Inside a robot's wrist, a gear ring, a shim and a bearing's inner ring must be drawn against a shoulder on the hollow tool spindle. The spindle ends in an M56 x 1 thread. Measured back from the gear ring's clamped face, there is 6.5 mm to the end of a fixed sleeve, inside a recess of the gear ring 62 mm across. The gear ring's bore is 58 mm. The spindle's 50 mm bore must stay free for a hose. The draw force is 5 kN, everything turns at up to 600 °/s, and the joint is tightened from the rear on a bench. A seal between gear ring and sleeve keeps the gears' oil out of the recess. Each of 5,000 robots a year has one such place.

A ring nut fits where separate screws would not: the recess leaves 3 mm of radius outside the thread. I turn it to 61.5 mm, which gives 0.25 mm of play all round, and make it 5.5 mm long, so that it clears the fixed sleeve by 1 mm.

The outside is buried in the recess, so a hook spanner can't reach it. The nut therefore has four slots in its rear face, 4 mm wide and 1.5 mm deep, for a face spanner. The 4 mm of length behind them keeps the ring whole.

It bears on a narrow land, from 58 to 60.9 mm across, or about 270 mm². At 5 kN that is 18 MPa, easy for C45, which needs no hardening here. Turning makes the thread and the bearing face in one clamping, so they run square to each other.

The axis reverses, which can work a plain nut loose, and one turn back would use up the 1 mm to the sleeve. At assembly, both threads are therefore degreased and set in medium-strength thread lock, which has to cure before the axis runs.

The part in OpenSCAD (millimetres):

```openscad
// Axis 6 lock nut.
//
// z runs forward along the spindle. The face that bears on the gear ring is at z = 51, the slotted rear face at z = 45.5.
// The thread is degreased and set in medium-strength thread lock at assembly.

$fn = 192;

RING_SEAL_AT = 41.5;
NUT6_THREAD = 56;  // pitch 1, noted but not cut
NUT6_START = RING_SEAL_AT + 4;
NUT6_END = RING_SEAL_AT + 9.5;
NUT6_DIAMETER = 61.5;
NUT6_LEAD = 0.3;
SLOT_WIDTH = 4;
SLOT_DEPTH = 1.5;
eps = 0.5;

// A turned ring about z, every edge chamfered.
module turned_ring(outside, inside, start, end, lead) {
    ro = outside / 2;
    ri = inside / 2;
    rotate_extrude()
        polygon([
            [ri + lead, start],
            [ro - lead, start],
            [ro, start + lead],
            [ro, end - lead],
            [ro - lead, end],
            [ri + lead, end],
            [ri, end - lead],
            [ri, start + lead]
        ]);
}

// slots for the spanner
module spanner_slots() {
    length = NUT6_DIAMETER + 10;
    for (a = [0, 90])
        rotate([0, 0, a])
            translate([-length / 2, -SLOT_WIDTH / 2, NUT6_START - eps])
                cube([length, SLOT_WIDTH, SLOT_DEPTH + eps]);
}

module lock_nut() {
    difference() {
        turned_ring(NUT6_DIAMETER, NUT6_THREAD, NUT6_START, NUT6_END, NUT6_LEAD);
        spanner_slots();
    }
}

lock_nut();
```
